- Job: hold a hot runner's valve pin in a hollow piston rod and set its height by 1 mm each way.
- Pin: shank 3.8 mm, head 6 mm across and 3 mm high. It needs 0.4 mm of sideways float each way, because a bushing elsewhere guides it.
- Datum: the rod's lower end. A lip there is 1.2 mm thick with a 10 mm hole and serves as the lower stop. The M12 x 1 thread is full from 5.7 mm up to 30 mm, open above.
- The holder goes in and is turned from above with a 6 mm nut driver.
- A lock screw presses on its top. The screw's end is hollow, 7.5 mm across and 2.7 mm deep, with its bottom at 20.3 mm in the middle setting. Tightening must not turn the holder.
- Loads: 1,909 N push and 1,696 N pull from the pin, repeated each cycle, near 200 °C.
- Quantity: 1,500 a year.

The pin has to hang in the holder while both go in from above, so a T-slot open to one side takes the head, and the rod's bore closes it. The slot is 4.6 mm wide for the shank and 7 by 3.1 mm for the head.

The ledge under the head is 3 mm thick with 0.3 mm corners. I estimate 630 MPa there at full pull, to be tested. So the holder is tool steel O1, turned, milled and hardened to 45 HRC. The push is milder: 1,909 N on a 6 mm head is 68 MPa.

A 9.8 mm tip passes the lip, and the shoulder behind it is the stop. The thread starts 6.2 mm up, so it clears the incomplete thread by 0.5 mm at the lowest setting.

On top is a 6 mm hexagon, 3 mm high, ending in a 5 mm face. The lock screw's friction acts there at about 1.7 mm radius, against 5.7 mm in the thread, so the setting stays.

The part in FreeCAD (millimetres):

```python
"""Pin holder. Its lower end is at z = 0: level with the rod's lower end at the lowest setting, 1 mm above it in the middle one."""

import math

import FreeCAD as App
import Part
from FreeCAD import Vector

EDGE = 0.3
LEAD = 0.5
FREE_PLAY = 0.2
KEY_PLAY = 0.05  # between a hexagon and its key
ROD_MOUTH_D, LIP_T = 10, 1.2  # the lip inside the rod's end; the holder stops on it at the lowest setting
THREAD_D, THREAD_PITCH = 12, 1  # setting thread M12 x 1
THREAD_CORE_D = THREAD_D - THREAD_PITCH
THREAD_LEAD = 0.7  # chamfer to under the thread's root
TAP_ROOM, TAP_LEAD = 1.5 * THREAD_PITCH, 3 * THREAD_PITCH  # ahead of the tap's tip, and from there to the full thread
TAP_TIP_Z = LIP_T + TAP_ROOM
PIN_D, PIN_HEAD_H = 3.8, 3
PIN_FLOAT, HEAD_FLOAT = 0.4, 0.1  # sideways each way, where the rod strays 0.25 at most from the pin's bushing; and endwise
PIN_SLOT_W, PIN_SLOT_L = PIN_D + 2 * PIN_FLOAT, 3
HEAD_SLOT_W, HEAD_SLOT_L = 7, PIN_HEAD_H + HEAD_FLOAT
HEAD_SLOT_R = 0.3  # in the corners of seat and roof
HOLDER_TIP_D = ROD_MOUTH_D - FREE_PLAY  # passes the rod's lip
HOLDER_NOSE_D, HOLDER_NOSE_L = THREAD_CORE_D - FREE_PLAY, TAP_TIP_Z + TAP_LEAD + LEAD  # plain, so that its thread stays clear of the tap's lead
HOLDER_BODY_L = 16.3
HOLDER_KEY, HOLDER_HEAD_D, HOLDER_HEAD_H = 6, 7, 3  # the hexagon and its blank
HOLDER_TOP_D = 5  # the lock screw bears on so small a face that it can't drag the setting along
HOLDER_L = HOLDER_BODY_L + HOLDER_HEAD_H


def slot(width, height, z):
    """A slot from the axis out through the +x side, its floor at height z."""
    r = width / 2
    wire = Part.Wire([
        Part.LineSegment(Vector(0, -r, z), Vector(THREAD_D, -r, z)).toShape(),
        Part.Arc(Vector(THREAD_D, -r, z), Vector(THREAD_D + r, 0, z), Vector(THREAD_D, r, z)).toShape(),
        Part.LineSegment(Vector(THREAD_D, r, z), Vector(0, r, z)).toShape(),
        Part.Arc(Vector(0, r, z), Vector(-r, 0, z), Vector(0, -r, z)).toShape(),
    ])
    return Part.Face(wire).extrude(Vector(0, 0, height))


profile = [(0, 0), (HOLDER_TIP_D / 2 - EDGE, 0), (HOLDER_TIP_D / 2, EDGE), (HOLDER_TIP_D / 2, LIP_T),
           (HOLDER_NOSE_D / 2, LIP_T), (HOLDER_NOSE_D / 2, HOLDER_NOSE_L),
           (THREAD_D / 2, HOLDER_NOSE_L + (THREAD_D - HOLDER_NOSE_D) / 2),
           (THREAD_D / 2, HOLDER_BODY_L - THREAD_LEAD), (THREAD_D / 2 - THREAD_LEAD, HOLDER_BODY_L),
           (HOLDER_HEAD_D / 2, HOLDER_BODY_L), (HOLDER_HEAD_D / 2, HOLDER_L - LEAD), (HOLDER_TOP_D / 2, HOLDER_L),
           (0, HOLDER_L), (0, 0)]
holder = Part.Face(Part.makePolygon([Vector(x, 0, z) for x, z in profile]))
holder = holder.revolve(Vector(0, 0, 0), Vector(0, 0, 1), 360)

holder = holder.cut(slot(PIN_SLOT_W, PIN_SLOT_L, 0))
head_slot = slot(HEAD_SLOT_W, HEAD_SLOT_L, PIN_SLOT_L)
level_edges = [e for e in head_slot.Edges if e.BoundBox.ZLength < 0.01]
holder = holder.cut(head_slot.makeFillet(HEAD_SLOT_R, level_edges))

key_r = (HOLDER_KEY - KEY_PLAY) / 2 / math.cos(math.radians(30))
corners = [Vector(key_r * math.cos(math.radians(60 * i)), key_r * math.sin(math.radians(60 * i)), HOLDER_BODY_L)
           for i in range(6)]
hexagon = Part.Face(Part.makePolygon(corners + corners[:1])).extrude(Vector(0, 0, HOLDER_HEAD_H))
around_key = Part.makeCylinder(THREAD_D / 2, HOLDER_HEAD_H, Vector(0, 0, HOLDER_BODY_L)).cut(hexagon)
holder = holder.cut(around_key).removeSplitter()

result = holder
Part.show(result)
```
